From a motor coupling to a toothed belt pulley, this part carries 9 N m at up to 1,364 rpm, while the belt pulls sideways on the pulley with up to 1,542 N. Measured forwards from the face where the rear bearing seats, it carries a bearing 20 x 42 x 12 mm, a 5 mm spacer, the 18 mm wide pulley, another 5 mm spacer and a second such bearing, 52 mm in all; the bearings' inner rings are 27 mm across outside. The pulley is driven by a 6 x 16 mm parallel key at 26 mm, and the whole stack must be clamped from the front. Behind the seat face, the coupling's clamp hub begins at 9 mm, is 17 mm long and has a 16 mm bore. The yearly number is 400.

Bending decides this shaft more than torque. The pull acts midway between bearing centres 40 mm apart: 1,542 x 40 / 4 is 15.4 N m. On the 16.5 mm left beside the keyway that is 35 MPa. Torsion in the 16 mm stub is 11 MPa. C45 takes both easily without hardening.

The shaft is turned, with both bearing seats in one chucking so that they share an axis, and the keyway is milled after. The journal is 20 k6 over its whole length, tight for the bearings.

A collar 25 mm across and 9 mm long makes the shoulder. It stays inside the 27 mm inner ring, so it cannot rub a seal, and its rear face marks where the coupling starts. The journal ends at 51.5 mm, half a millimetre short of the stack, so a washer on the M6 thread in its end clamps the rings and not the shaft. The keyway is 3.5 mm deep.

The model, in FreeCAD:

```python
"""Drive shaft, stood on its rear end: Z runs forwards from the face where the rear bearing seats."""

import math

import FreeCAD as App
import Part
from FreeCAD import Vector

PITCH = {2.5: 0.45, 3: 0.5, 4: 0.7, 5: 0.8, 6: 1, 12: 1, 14: 1}
LEAD = 0.5  # chamfer on both ends of the shaft
BEAM_D = 58
SPIGOT_H = 3
BIG_BEARING = (20, 42, 12)  # 6004, sealed
SHAFT_D = BIG_BEARING[0]
JOURNAL_D = SHAFT_D + 0.01  # k6 for both bearings and the pulley
STACK = BEAM_D - 2 * SPIGOT_H
SHAFT_L = STACK - 0.5  # short of the stack, so that the end washer clamps it
COLLAR_D, COLLAR_L, STUB_D, STUB_L = 25, 9, 16, 17  # the stub is as long as the coupling's hub
SHAFT_THREAD, SHAFT_DRILLED = 14, 17
KEY_W = 6
KEY_L = 16
KEY_SUNK = 3.5


def line(start, end):
    return Part.LineSegment(start, end).toShape()


def arc(start, middle, end):
    return Part.Arc(start, middle, end).toShape()


def profile(corners):
    """A face in XZ through corners (x, z) or, where the corner is square, (x, z, radius)."""
    points = [Vector(c[0], 0, c[1]) for c in corners]
    edges = []
    start = points[0]
    for i in range(1, len(corners)):
        corner = points[i]
        if len(corners[i]) > 2:
            radius = corners[i][2]
            back = (points[i - 1] - corner).normalize() * radius
            ahead = (points[i + 1] - corner).normalize() * radius
            middle = corner + (back + ahead) * (1 - math.sqrt(0.5))
            edges.append(line(start, corner + back))
            edges.append(arc(corner + back, middle, corner + ahead))
            start = corner + ahead
        else:
            edges.append(line(start, corner))
            start = corner
    edges.append(line(start, points[0]))
    return Part.Face(Part.Wire(edges))


def bore(d, depth, top):
    return Part.makeCylinder(d / 2, depth, Vector(0, 0, top - depth))


def tapped(m, thread, drilled, top):
    return bore(m, thread, top).fuse(bore(m - PITCH[m], drilled, top))


def turned(corners):
    """Revolves corners (radius, z) about Z."""
    return profile(corners).revolve(Vector(0, 0, 0), Vector(0, 0, 1), 360)


SHOULDER_R = 0.4
SHAFT_FRONT = [(JOURNAL_D / 2 - LEAD, SHAFT_L), (JOURNAL_D / 2, SHAFT_L - LEAD), (JOURNAL_D / 2, 0, SHOULDER_R), (COLLAR_D / 2, 0)]
SHAFT_BACK = [(COLLAR_D / 2, -COLLAR_L), (STUB_D / 2, -COLLAR_L, SHOULDER_R), (STUB_D / 2, LEAD - COLLAR_L - STUB_L), (STUB_D / 2 - LEAD, -COLLAR_L - STUB_L)]

shaft = turned([(0, SHAFT_L), *SHAFT_FRONT, *SHAFT_BACK, (0, -COLLAR_L - STUB_L)])
shaft = shaft.cut(tapped(6, SHAFT_THREAD, SHAFT_DRILLED, SHAFT_L))

# Keyway, with round ends
x = SHAFT_D / 2 - KEY_SUNK
y = KEY_W / 2
low = STACK / 2 - KEY_L / 2
high = STACK / 2 + KEY_L / 2
slot = Part.Wire([
    line(Vector(x, y, low + y), Vector(x, y, high - y)),
    arc(Vector(x, y, high - y), Vector(x, 0, high), Vector(x, -y, high - y)),
    line(Vector(x, -y, high - y), Vector(x, -y, low + y)),
    arc(Vector(x, -y, low + y), Vector(x, 0, low), Vector(x, y, low + y)),
])
shaft = shaft.cut(Part.Face(slot).extrude(Vector(KEY_W, 0, 0)))

result = shaft.removeSplitter()
Part.show(result)
```
